The pin that joins an underwater grab's rod to its crank must also be the emergency release: a gloved diver screws it out by a welded-on wing, 3 mm thick, with 2.4 kN still locked in. The crank is a fork of two 6 mm cheeks, 13 mm apart, with 10 mm bearings; the rod's eye between them is 12 mm thick, and hoisting loads it with up to 6.8 kN. From the front cheek's outer face forward, a fixed bronze sleeve reaches to 20 mm, with a floor at 2 mm that stops the pin, a 16.4 mm relief from there and an M16 × 2 thread from 5 mm on and a 5 mm detent pin across it at 15 mm, which stops the pin from turning. A claw leaves 42.5 mm free ahead of that face; salt water, 30 a year.

Hoisting decides the strength. Half the load times the lever from cheek to eye is 3.4 kN × (3 + 0.5 + 3) mm = 22 N m, or about 230 MPa in a 9.95 mm shank. Soft 316 would yield, so I turn the pin from strain-hardened bar with 500 MPa proof stress.

The tip must clear the 13 mm gap and its hold in the rear cheek. It reaches 24 mm behind the front face, so 18 mm of travel, nine turns, brings it flush with the front cheek's inner side. The pin's thread is 10 mm long and leaves the sleeve just then.

Ahead of the thread the stem is 13.5 mm, thinner than the thread's root, with a 5.1 mm cross hole for the detent pin. That hole is drilled through sleeve and pin together, with the pin screwed home: the thread's start sets its angle, so drilled alone it would miss the sleeve's. A 10 mm end locates the wing for welding. Screwed out, the wing's front is at 41.5 mm, 1 mm clear of the claw.

While both cheeks hold the pin, friction on the shank alone takes 2 × 2.4 kN × 0.15 × 5 mm = 3.6 N m. After two and a half turns the tip leaves the rear cheek. The load then hangs 9.5 mm behind the front cheek's middle and bends the pin about as much as hoisting does. The thread, 15 mm ahead of that middle, holds against it with 1.5 kN, and the cheek bears 3.9 kN. That takes (2.4 + 3.9) kN × 0.15 × 5 mm + 1.5 kN × 0.15 × 7.4 mm = 6.4 N m; the whole effort is to be tested.

The part in CadQuery (millimetres):

```python
"""Drive pin. Frees the claws of a dead vehicle, even while they grip: a diver pulls the lock pin, and nine turns of the wing screw this pin out of the rod.
With 2400 N locked in, that takes 4 to 6.5 N m by calculation; it is still to be tested."""

import cadquery as cq

PITCH = {3: 0.5, 4: 0.7, 5: 0.8, 6: 1, 8: 1.25, 10: 1.5, 16: 2}  # ISO 261 coarse
LEAD = 0.5
SLIP = 0.05
FORK_T = 6
DRIVE_PIN_D = 10
RELEASE_D, RELEASE_L, RELEASE_FLOOR, RELEASE_THREAD, RELEASE_THREAD_END, RELEASE_STEM, RELEASE_TIP = 20, 20, 2, 16, 12, 13.5, 0.5
RELEASE_TURNS = 9  # they draw the drive pin's tip back flush with the front cheek
WING = (70, 18, 3)
LOCK_AT = 15
LOCK_HOLE = 5.1

tip = -FORK_T - RELEASE_TURNS * PITCH[RELEASE_THREAD]
shank, crest, stem, seat = (DRIVE_PIN_D - SLIP) / 2, RELEASE_THREAD / 2, RELEASE_STEM / 2, RELEASE_L + LEAD

thread = (
    cq.Workplane("XY", origin=(0, 0, RELEASE_FLOOR))
    .circle(crest)
    .extrude(RELEASE_THREAD_END - RELEASE_FLOOR)
    .faces("<Z or >Z")
    .edges()
    .chamfer(1)
)
neck = cq.Workplane("XY", origin=(0, 0, RELEASE_THREAD_END)).circle(stem).extrude(seat - RELEASE_THREAD_END)
lock_hole = cq.Workplane("XZ", origin=(0, 0, LOCK_AT)).circle(LOCK_HOLE / 2).extrude(RELEASE_D / 2, both=True)

pin = (
    cq.Workplane("XY", origin=(0, 0, tip))
    .circle(shank)
    .extrude(seat + WING[2] - tip)
    .faces("<Z")
    .edges()
    .chamfer(RELEASE_TIP)
    .faces(">Z")
    .edges()
    .chamfer(1)
    .union(thread)
    .union(neck)
    .cut(lock_hole)
)

result = pin
```
